Plates in a test-tube rack are set to height on 10 mm posts by small clips, one under and one over the plate at each post, which a user pushes on and pulls off sideways without tools, with the tubes taken out. Each post has grooves 7.5 mm in diameter and 2 mm wide, 9.6 mm apart, and the plates are 8 mm thick with 10.6 mm holes; from the post's axis, the nearest 13 mm tube stands 10 mm along the rack and 13.5 mm across it. A clip carries about 2 N when the full rack is lifted, should go on with less than 15 N, meets splashes of solvent, and is needed 6,000 times a year.

A snap fit used again and again wants a springy plastic that stands solvents: acetal. At 6,000 a year a small flat mould pays.

The clip is 1.5 mm thick, so plate and clip together take 9.5 of the 9.6 mm between grooves. Its 18 mm outside reaches 3.7 mm past the edge of the plate's hole and stays 1.3 mm clear of the nearest tube.

The mouth is 6.2 mm wide, so each side spreads 0.65 mm to pass the 7.5 mm groove. Two solid jaws do the gripping, and the half ring behind them, 2.4 mm wide, does the bending. I estimate 8 N to push it on, still to be tested. The 7.3 mm bore keeps a light grip once home.

A tab stands 4.5 mm beyond the ring for the thumb. It also runs inward to the bore, where it backs the post.

The part in CadQuery (millimetres):

```python
"""Clip."""

from math import hypot, radians, tan
import cadquery as cq

BREAK = 0.5  # length of the straight throat between bore and flare
ROOT_R = 0.4
CLIP_D, CLIP_ARM, CLIP_BORE, CLIP_T, CLIP_MOUTH, CLIP_LEAD = 18, 2.4, 7.3, 1.5, 6.2, 20
CLIP_TAB_L, CLIP_TAB_W = 13.5, 3.6

throat = (CLIP_BORE**2 - CLIP_MOUTH**2) ** 0.5 / 2 + BREAK
flare = CLIP_MOUTH / 2 + (CLIP_D - throat) * tan(radians(CLIP_LEAD))
inner_r = CLIP_D / 2 - CLIP_ARM

# leaves two spring arms, each with a jaw
gap = (
    cq.Workplane("XY")
    .moveTo(0, -inner_r)
    .threePointArc((inner_r, 0), (0, inner_r))
    .close()
    .extrude(CLIP_T)
)
tab = (
    cq.Workplane("XY")
    .box(CLIP_TAB_L, CLIP_TAB_W, CLIP_T, centered=(False, True, False))
    .edges("|Z")
    .edges(">X")
    .fillet(1)
)
bore = cq.Workplane("XY").circle(CLIP_BORE / 2).extrude(CLIP_T)
jaw = [(0, CLIP_MOUTH / 2), (-throat, CLIP_MOUTH / 2), (-CLIP_D, flare)]
mouth = (
    cq.Workplane("XY")
    .polyline(jaw + [(x, -y) for x, y in jaw[::-1]])
    .close()
    .extrude(CLIP_T)
)

clip = (
    cq.Workplane("XY")
    .circle(CLIP_D / 2)
    .extrude(CLIP_T)
    .cut(gap)
    .union(tab)
    .edges("|Z")
    .filter(lambda e: abs(hypot(e.Center().x, e.Center().y) - inner_r) < 0.01)
    .fillet(2 * ROOT_R)
    .cut(bore)
    .cut(mouth)
    .edges("|Z")
    .edges("<X")
    .fillet(ROOT_R)
)

result = clip
```
